- Body of a robot's wrist joint: holds the drive and takes the neighbouring link at its side. 1,800 a year.
- Datum: joint axis z (rearward) and side axis x, crossing at right angles.
- Drive, from −z: Ø90 reducer, then the motor's 4 mm flange, also Ø90, against a seat at z = −22, Ø78 pilot; twelve M3 screws on an 84 mm circle, 6.5 engaged; one 2.5 mm dowel. Motor Ø77.
- Front end: z = −58. The driven link's shoulder is at z = −65; its clamp and a Ø96 rubber ring sit in the 7 mm between, and the ring's lip rubs on this end.
- Side link: mating face at x = 66.5, pilot Ø51.9; two 4 mm dowels, 7 mm deep here, at z = ±29.9, y = −8. A V-clamp grips a Ø74 lip with a 15° flank and a Ø70.4 groove; it needs 3.5 mm behind the face.
- Rear cover: plane through z = 35, rising 21° toward x; four M2.5 studs at radius 42, feet at z = 40 and 17.
- Three 2.6 mm wires pass from side to rear.
- 107 Nm repeated, 191 Nm momentary; hosed halls.

With 1,800 a year and a hollow T shape, a gravity die casting in A356-T6 with a sand core is the natural choice. Drive seat, bores, the side face and the front end, where the rubber ring's lip rubs, are then machined.

The barrel is 96 mm across, which leaves 2.8 mm round the reducer. Above the drive's seat the wall is 4 mm, and 5.5 mm stays free beside the motor, enough for the 2.6 mm wires. A ring 13 mm deep behind the seat gives the M3 screws their thread.

At the side, the clamp's pull and the dowels need metal. The port closes to a 52 mm throat with a web 8 mm thick at the opening, growing thicker outward. The lip stands 3.5 mm in front of it, with its groove turned behind the face. The dowels pass through the lip into the web, so their holes don't break into the inside.

A 10 mm blend joins port and barrel. Spot-faced lugs on the inside wall carry the cover's studs.

CAD program (CadQuery, mm):

```python
"""Wrist housing."""

import math
import cadquery as cq

LEAD_IN = 0.5
DRILL_POINT = 118
PITCH = {2.5: 0.45, 3: 0.5}
PILLAR_STUD = {2.5: 5, 3: 6}
SLANT, CAP_TILT = 21, 7.5  # of a housing's rim and of its cap's top
PORT_TAPER, PORT_WEB = 2, 8  # the web carries a port's lip, and thickens outward
FLANK = 15
LIP_EDGE = 0.2
CAP_FLOOR = 2.5
SKIRT_GAP, SPOT_DEPTH = 0.4, 1

r, port, blend, rim = 48, 63, 10, 35
front, seam = 58, 7
cap_top, cap_dome, cap_circle, cap_screws, cap_screw, cap_sink = 72, 3, 84, 4, 2.5, 6
throat, waist, lip, lip_root, pin, pin_depth = 52, 70.4, 74, 2.2, (4, 12), 7
wall, screws, screw, dowel = 4, 12, 3, (2.5, 8)
bore, seat_ring, mount_screw, flange = 78, 13, 30, 6.5
reducer, mount_circle, spline_circle = 90, 84, 62
spline_width, bearing_width, flex_flange, cartridge_flange = 8.5, 17.5, 3, 4
lug_width, lug_spot = 6, 6.5

# heights of the stack, from the output to the motor's rear
z_flange = -front - seam / 2
z_bearing = z_flange + flange + spline_width
z_seat = z_bearing + bearing_width + flex_flange + cartridge_flange


def sin(a):
    return math.sin(math.radians(a))


def cos(a):
    return math.cos(math.radians(a))


def tan(a):
    return math.tan(math.radians(a))


def turn(angle):
    return cq.Location((0, 0, 0), (0, 0, 1), angle)


FLIP = cq.Location((0, 0, 0), (1, 0, 0), 180)


def around(circle, count, start=0, z=0):
    """Places on a bolt circle; a hole there points up."""
    return [turn(start + 360 * i / count) * cq.Location((circle / 2, 0, z)) * FLIP for i in range(count)]


def placed(body, places):
    """Copies of a body, one at each place."""
    return cq.Workplane(obj=cq.Compound.makeCompound([body.val().moved(p) for p in places]))


def half_section(*corners):
    """The half section of a turned piece, from corners (diameter, z); a third number chamfers the corner, or rounds it if negative."""
    points = [(c[0] / 2, c[1]) for c in corners]
    section = cq.Sketch().polygon(points + points[:1])
    for d, z, size in (c for c in corners if len(c) == 3):
        section.reset().vertices(cq.selectors.NearestToPointSelector((d / 2, z, 0)))
        section = section.chamfer(size) if size > 0 else section.fillet(-size)
    return section.reset()


def turned(*corners):
    return cq.Workplane("XZ").placeSketch(half_section(*corners)).revolve(360, (0, 0, 0), (0, 1, 0))


def drill_tip(d, depth):
    return (d, -depth), (0, -depth - d / 2 / tan(DRILL_POINT / 2))


def tapped(d, engaged):
    """A blind thread for a screw that enters so far."""
    p = PITCH[d]
    core, depth = round(d - p, 2), round(engaged + 3.5 * p + 0.2, 1)
    tap_depth = round(engaged + 1.5 * p + 0.1, 1)
    return turned((0, 1), (d, 1), (d, -tap_depth), (core, -tap_depth), *drill_tip(core, depth))


def reamed(d, depth):
    return turned((0, 1), (d, 1), *drill_tip(d, depth + 1))


def flank_height(d):
    """From the mating face to the flank of a lip, at a diameter."""
    return lip_root - (d - waist) / 2 * tan(FLANK)


def cap_height(x, y):
    """The top of a cap: a shallow dome, tilted up toward the port."""
    radius = r**2 / (2 * cap_dome)
    return cap_top - radius * cos(CAP_TILT) + math.sqrt(radius**2 - (x - radius * sin(CAP_TILT)) ** 2 - y**2)


def cap_posts():
    """For each cap screw: its angle, and the height of the lug under its pillar."""
    posts = []
    for i in range(cap_screws):
        angle = 360 * (i + 0.5) / cap_screws
        x, y = round(cap_circle / 2 * cos(angle), 3), round(cap_circle / 2 * sin(angle), 3)
        seat = round(2 * (cap_height(x, y) - cap_sink)) / 2
        pillar = 5 * math.ceil((seat - CAP_FLOOR - (rim + x * tan(SLANT) - 2.5)) / 5)
        posts.append((angle, seat - CAP_FLOOR - pillar))
    return posts


def lug_places(lift=0):
    return [turn(angle) * cq.Location((cap_circle / 2, 0, lug + lift)) for angle, lug in cap_posts()]


port_frame = cq.Location(cq.Plane((port, 0, 0), (0, 0, 1), (1, 0, 0)))
seam_face = port_frame * cq.Location((0, 0, seam / 2))
rim_plane = cq.Plane((0, 0, rim), (cos(SLANT), 0, sin(SLANT)), (-sin(SLANT), 0, cos(SLANT)))


def tee():
    """Barrel and side port, blended, and longer than the housing at all three ends."""
    more = 45
    barrel = (
        cq.Workplane("XY", origin=(0, 0, -front - more))
        .circle(r)
        .extrude(front + rim + 2 * more + r * tan(SLANT))
        .rotate((0, 0, 0), (0, 0, 1), 180)
    )
    side = cq.Workplane(obj=cq.Solid.makeCone(r - PORT_TAPER, r + PORT_TAPER * more / port, port + more))
    return barrel.union(side.rotate((0, 0, 0), (0, 1, 0), 90)).edges("%BSPLINE").fillet(blend)


def cap_lug():
    """A lug on the inside wall, for a cap's pillar."""
    reach = r - 1.5 - cap_circle / 2
    height = PILLAR_STUD[cap_screw] + 5 + SPOT_DEPTH
    return (
        cq.Workplane("XY")
        .circle(lug_width / 2)
        .extrude(-height)
        .union(cq.Workplane("XY").center(reach / 2, 0).rect(reach, lug_width).extrude(-height))
    )


def housing_room():
    """The inside of a housing, open at its three ends."""
    inside, more, sleeve_top = 2 * (r - wall), 45, z_seat + seat_ring
    skirt = reducer + SKIRT_GAP
    step, top = (inside - 2 * PORT_TAPER - throat) / 4, rim + r * tan(SLANT) + more
    side = turned(
        (0, -port), (inside - 2 * PORT_TAPER - 1, -port), (inside - 2 * PORT_TAPER, -PORT_WEB - step, -5),
        (throat, -PORT_WEB), (throat, more), (0, more))
    sleeve = turned(
        (0, -front - more), (2 * r, -front - more), (2 * r, sleeve_top - 2, -3),
        (bore + 4, sleeve_top - 0.5), (0, sleeve_top - 0.5))
    barrel = turned(
        (0, -front - more), (skirt, -front - more), (skirt, z_seat), (bore, z_seat), (bore, sleeve_top - 0.5),
        (inside, sleeve_top + 1, -2.5), (inside, top), (0, top))
    return placed(side, [port_frame]).cut(sleeve).union(barrel).cut(placed(cap_lug(), lug_places(SPOT_DEPTH)))


# the outside, trimmed at its three ends, and hollowed
part = (
    tee()
    .cut(cq.Workplane("XY", origin=(0, 0, -front)).rect(300, 300).extrude(-100))
    .cut(cq.Workplane(rim_plane).rect(300, 300).extrude(150))
    .cut(cq.Workplane("YZ", origin=(port, 0, 0)).rect(300, 300).extrude(100))
    .cut(housing_room())
)

# the port's lip, and the groove behind it, for the clamp's cheek
socket = turned((throat, -2), (lip, -2), (lip, seam / 2, LIP_EDGE), (throat, seam / 2, LEAD_IN))
groove = turned((waist, lip_root), (lip + 1, flank_height(lip + 1)), (lip + 1, seam / 2), (waist, seam / 2))
part = part.union(placed(socket, [port_frame])).cut(placed(groove, [seam_face * FLIP]))

for d, z in ((reducer + SKIRT_GAP, -front), (bore, z_seat)):
    lead_in = cq.Solid.makeCone(d / 2 + LEAD_IN, d / 2 - LEAD_IN, 2 * LEAD_IN)
    part = part.cut(cq.Workplane(obj=lead_in).translate((0, 0, z)))

part = part.cut(placed(cq.Workplane("XY").circle(lug_spot / 2).extrude(30), lug_places()))

# two dowels that don't stand opposite each other, so a seam goes together one way only
pin_places = [seam_face * turn(angle) * cq.Location((spline_circle / 2, 0, 0)) for angle in (180 / screws, 180 - 180 / screws)]
engaged = mount_screw - (z_seat - z_bearing - 1)

for hole, places in (
    (tapped(screw, engaged), around(mount_circle, screws, 0, z_seat)),
    (reamed(dowel[0], 2 * dowel[0]), around(mount_circle, 1, 180 + 180 / screws, z_seat)),
    (tapped(cap_screw, PILLAR_STUD[cap_screw]), lug_places()),
    (reamed(pin[0], pin_depth), pin_places),
):
    part = part.cut(placed(hole, places))

result = part
```
